A rotary magnetron cathode needs a tube whose outside is worn away by argon plasma to deposit aluminium film, with at most 150 ppm of other elements, while water cools its bore. Taking one end face as datum, flanges bear at 0 and 450 mm; each has a spigot for a 125 mm bore (within 0.2 mm) and an O-ring that needs a flat band from 129 to 145 mm diameter, and the flanges also pass in 17 A and the drive at up to 30 rpm. A fixed magnet bar fills a 122 mm circle inside, shields allow 165 mm outside, and the mass limit is 8 kg; after 7 mm of wear the tube must still hold 6 bar of water against vacuum, and 500 are needed a year, as one stock item for buyers whose clamps differ.

Wear and pressure together set the wall. At 12 mm it can lose the required 7 mm and keep 5 mm, where 0.7 MPa across the wall gives a hoop stress of 9.1 MPa at the bore. Annealed aluminium this pure is soft, so each lot's yield must be tested against that figure.

The bore is a plain 125 mm throughout, which centres on both spigots and clears the magnet bar by 1.5 mm. The outside is then 149 mm and the mass 6.3 kg. Aluminium of 99.99% purity keeps other elements to 100 ppm.

Seamless tube is turned all over, so no weld reaches the plasma. Both ends are flat and bare, to seal and to conduct. Chamfers of 0.5 mm on all four edges lead the spigots in and remove sharp corners, and leave a land from 126 to 148 mm for the O-ring. As clamps differ, the ends stay plain, with no grip until cut to order.

The part in OpenSCAD (millimetres):

```openscad
// Target tube. One-piece target: plasma wears the outside, water cools the bore, the end faces seal and carry the current.

$fn = 192;

BORE = 125;  // centres on the spindle and end cap of a 125 mm rotary cathode, and passes round its magnet bar
WALL = 12;
LENGTH = 450;
CHAMFER = 0.5;  // both edges of each sealing face
OUTSIDE = BORE + 2 * WALL;

// Half section: x is the radius, y runs along the tube
module wall_section() {
    // The far end has the same face and chamfers as the near one
    polygon([
        [BORE / 2 + CHAMFER, 0],
        [OUTSIDE / 2 - CHAMFER, 0],
        [OUTSIDE / 2, CHAMFER],
        [OUTSIDE / 2, LENGTH - CHAMFER],
        [OUTSIDE / 2 - CHAMFER, LENGTH],
        [BORE / 2 + CHAMFER, LENGTH],
        [BORE / 2, LENGTH - CHAMFER],
        [BORE / 2, CHAMFER]
    ]);
}

rotate_extrude() wall_section();
```
